This part joins a bag gripper's channel-shaped spine to the robot's wrist flange above it. Datum: the wrist axis and the joint face at z = 0.

- Wrist flange: a 63 mm spigot 4 mm long, six M10 screws on a 125 mm circle from 30°, which come from above and reach 13 mm below the joint face, and an 8 mm dowel at (62.5, 0).
- Six M8 screw heads stand in the middle, within 53 mm diameter, down to z = −12. A key must reach them from below.
- Spine: its floor's upper face is at z = −76; its sides are 118 mm apart inside and end at z = −17. Six M8 screws come up through the floor on an 82 mm circle from 30°, and reach 19 mm above it.
- An 8 mm hose and a 5 mm cable run past inside the spine, one on each side. Two more leads come down in 16 mm ways, 62 mm from the axis at 60° and 120°.
- Load: 550 N m of tilt. Low weight matters.
- 60 a year.

Every kilogram here is swung by all the robot's axes. Turned from 6061 the boss weighs about 1.4 kg; in steel it would be over 4.

The body is 100 mm across, which leaves 9 mm to each side of the spine for the hose and the cable. Above the spine's sides it widens to a 160 mm flange for the M10 circle. The flange is 16 mm thick, so its underside clears the sides by 1 mm, and the M10 screws engage 13 mm of aluminium.

A 63 mm bore runs right through. It centres the wrist's spigot and lets a key up to the six screw heads. The wall left is 18.5 mm, and the M8 threads sit in it on the 82 mm circle, 22 mm deep. Tilt pulls 4 × 550 / (6 × 0.082) ≈ 4.5 kN on the worst of them.

The dowel is pressed into the flange, and two 16 mm holes pass the leads.

The model, in build123d:

```python
"""Gripper boss."""

import functools
import math
from build123d import *

UP = (0, 0, 1)
DOWN = (0, 0, -1)
PX = (1, 0, 0)
PY = (0, 1, 0)


def ring_of(d, count, first=0.0):
    """Points evenly spaced on a bolt circle."""
    turns = [math.radians(first + 360 * k / count) for k in range(count)]
    return [(d / 2 * math.cos(a), d / 2 * math.sin(a)) for a in turns]


PITCH = {3: 0.5, 4: 0.7, 5: 0.8, 6: 1.0, 8: 1.25, 10: 1.5, 12: 1.75, 16: 2.0}
LEAD_IN = 1
PRESS = 0.03  # a hole is reamed so much under the m6 dowel that is pressed into it
BOOM_Z = 1562
TOOL_Z = BOOM_Z - 32
TOOL_SPIGOT_D = 63
TOOL_BOLTS, TOOL_DOWEL, TOOL_DOWEL_D = ring_of(125, 6, 30), (62.5, 0), 8
WAY_R, WAY_D, WAY_ANGLES = 62, 16, (60, 120)  # the hose's and the signal cable's ways through the tool flange
LEAD_WAYS = [ring_of(2 * WAY_R, 1, a)[0] for a in WAY_ANGLES]
CHANNEL_T = 6
CHANNEL_Z = TOOL_Z - 82
BOSS_D, BOSS_FLANGE_D, BOSS_FLANGE_T, BOSS_BOLTS = 100, 160, 16, ring_of(82, 6, 30)
BOSS_H = TOOL_Z - CHANNEL_Z - CHANNEL_T


def at(x=0.0, y=0.0, z=0.0, up=UP, along=None):
    """The place whose z axis is up and whose x axis is along."""
    return Location(Plane((x, y, z), x_dir=along or (PY if abs(up[0]) > 0.9 else PX), z_dir=up))


def outline(*points, mode=Mode.ADD):
    """A polygon through these corners, whichever way round they run."""
    area = sum(a[0] * b[1] - b[0] * a[1] for a, b in zip(points, points[1:] + points[:1]))
    Polygon(*(points if area > 0 else points[::-1]), align=None, mode=mode)


def half_section(points):
    """A turned piece's section, from (radius, z) corners."""
    with BuildSketch(Plane.XZ) as section:
        outline(*points)
    return section.sketch


def tap_drill(d):
    return {8: 6.8, 12: 10.2}.get(d, d - PITCH[d])


def drill_depth(d, depth):
    return depth + 3 * PITCH[d]


@functools.cache
def blind_tap(d, depth):
    core, drilled = tap_drill(d) / 2, drill_depth(d, depth)
    with BuildPart() as hole:
        revolve(half_section([(0, 0), (d / 2, 0), (d / 2, -depth), (core, -depth), (core, -drilled), (0, -drilled - 0.6 * core)]), Axis.Z)
    return hole.part


def tapped(d, depth, places):
    """Blind tapped holes, each going down the z axis of its place."""
    hole = blind_tap(d, depth)
    with Locations(*places):
        add(hole, mode=Mode.SUBTRACT)


def bored(d, depth, places):
    with Locations(*places):
        Cylinder(d / 2, depth, align=(Align.CENTER, Align.CENTER, Align.MAX), mode=Mode.SUBTRACT)


def bore_line(r, z0, z1):
    """A bore from z0 up to z1, with a lead-in at each end."""
    return [(r + LEAD_IN, z0), (r, z0 + LEAD_IN), (r, z1 - LEAD_IN), (r + LEAD_IN, z1)]


BOSS_LINE = [(BOSS_D / 2, -BOSS_H), (BOSS_D / 2, -BOSS_FLANGE_T), (BOSS_FLANGE_D / 2, -BOSS_FLANGE_T), (BOSS_FLANGE_D / 2, -2), (BOSS_FLANGE_D / 2 - 2, 0)]
BOSS_TAPS = (8, 22, [at(x, y, -BOSS_H, DOWN) for x, y in BOSS_BOLTS])

with BuildPart() as boss:
    revolve(half_section([*BOSS_LINE, *bore_line(TOOL_SPIGOT_D / 2, -BOSS_H, 0)[::-1]]), Axis.Z)
    bored(10, BOSS_FLANGE_T, [at(x, y) for x, y in TOOL_BOLTS])
    bored(TOOL_DOWEL_D - PRESS, BOSS_FLANGE_T, [at(*TOOL_DOWEL)])
    bored(WAY_D, BOSS_FLANGE_T, [at(x, y) for x, y in LEAD_WAYS])
    tapped(*BOSS_TAPS)

result = boss.part
```
